Two batteries stand in line on a robot's deck, and a pair of these parts, one behind the other, keeps them apart and props the bar that holds them down.

- Each battery is 125 mm high and weighs 2.6 kg. The gap between them is 84 mm.
- The hold-down bar is 40 mm wide. Its underside must stay 4 mm above the batteries, where it squeezes foam.
- The deck below is a 4 mm sheet with two 5.5 mm holes for each part, at (−10, −10) and (10, 10) from the part's centre, reached from beneath.
- Hard braking pushes a battery sideways with 0.8 of its weight, 20 N.
- The bar lifts off to change a battery, so nothing may tie it to this part.

40 are needed a year.

The length follows from the battery and the foam: 125 + 4 = 129 mm. The bar then rests on the post's top and can't crush the batteries if someone leans on it.

For the section I take 40 x 40 mm slotted 6063 bar. Two side by side fill 80 of the 84 mm gap, which leaves each battery 2 mm to slip in, and each matches the bar's 40 mm width.

The profile has a 4.2 mm core in each quarter, which is the tapping size for M5. I tap two of them on a diagonal, 16 mm deep, at the lower end only; the top stays plain because the bar must lift off. A 20 N push at half height is only 1.3 N m, so two screws are plenty. Sawing and two tapped holes are all the work.

The part in FreeCAD (millimetres):

```python
"""Stub post."""

import FreeCAD as App
import Part
from FreeCAD import Vector

CELL, SLOT_W, SLOT_LIP, SLOT_ROOM, SLOT_SIDE, SLOT_FLOOR, SLOT_DEPTH, CORE_D, BAR_R = 20, 6.2, 1.5, 12, 2.9, 5.6, 6.1, 4.2, 1.5
HOLLOW = [(2.9, 1.8), (2.9, 4), (6.1, 7.2)]  # half widths and depths of an arm of the cross-shaped hollow
END_THREAD_L = 16
BATTERY_GAP = 4
FLASH_BATTERY = (175, 166, 125)
Z = Vector(0, 0, 1)


def outline(points):
    """A flat face inside a polygon."""
    return Part.Face(Part.makePolygon([Vector(x, y, 0) for x, y in points + points[:1]]))


def both_sides(side):
    """A flat face from the half widths and depths of its one side."""
    return outline([(-w, -d) for w, d in side] + [(w, -d) for w, d in side[::-1]])


def rounded_rectangle(width, height, radius):
    x, y = width / 2 - radius, height / 2 - radius
    corners = [(x, y, 0), (-x, y, 90), (-x, -y, 180), (x, -y, 270)]
    arcs = [Part.makeCircle(radius, Vector(cx, cy, 0), Z, start, start + 90) for cx, cy, start in corners]
    edges = []
    for arc, following in zip(arcs, arcs[1:] + arcs[:1]):
        edges += [arc, Part.makeLine(arc.Vertexes[-1].Point, following.Vertexes[0].Point)]
    return Part.Face(Part.Wire(edges))


def bar_cells(nx, ny):
    return [((i - (nx - 1) / 2) * CELL, (j - (ny - 1) / 2) * CELL) for i in range(nx) for j in range(ny)]


def bar_section(nx, ny):
    """Slotted bar of nx by ny cells: a slot in each outer face of a cell, a screw core in its middle, a hollow between cells."""
    half = [(SLOT_W / 2, -1), (SLOT_W / 2, SLOT_LIP), (SLOT_ROOM / 2, SLOT_LIP), (SLOT_ROOM / 2, SLOT_SIDE), (SLOT_FLOOR / 2, SLOT_DEPTH)]
    slot = both_sides(half)
    arms = {n: both_sides(HOLLOW + [(HOLLOW[-1][0], n * CELL / 2 + 1)]) for n in (1, 2)}
    openings = []
    for turn, wide, deep in ((0, nx, ny), (90, ny, nx), (180, nx, ny), (270, ny, nx)):
        cuts = [slot.translated(Vector(x, y, 0)) for x, y in bar_cells(wide, 1)]
        if wide == 2:
            cuts.append(arms[deep])
        openings += [c.translated(Vector(0, deep * CELL / 2, 0)).rotated(Vector(0, 0, 0), Z, turn) for c in cuts]
    for x, y in bar_cells(nx, ny):
        openings.append(Part.Face(Part.Wire([Part.makeCircle(CORE_D / 2, Vector(x, y, 0))])))
    return rounded_rectangle(nx * CELL, ny * CELL, BAR_R).cut(openings).Faces[0]


TWO_CORES = [(-CELL / 2, -CELL / 2), (CELL / 2, CELL / 2)]


def slotted_bar(nx, ny, length, tapped):
    """Along z from 0. tapped: the cores that are tapped M5 at the lower end."""
    bar = bar_section(nx, ny).extrude(Z * length)
    return bar.cut([Part.makeCylinder(5 / 2, END_THREAD_L, Vector(x, y, 0)) for x, y in tapped])


STUB_POST = dict(nx=2, ny=2, length=FLASH_BATTERY[2] + BATTERY_GAP, tapped=TWO_CORES)

result = slotted_bar(**STUB_POST)
Part.show(result)
```
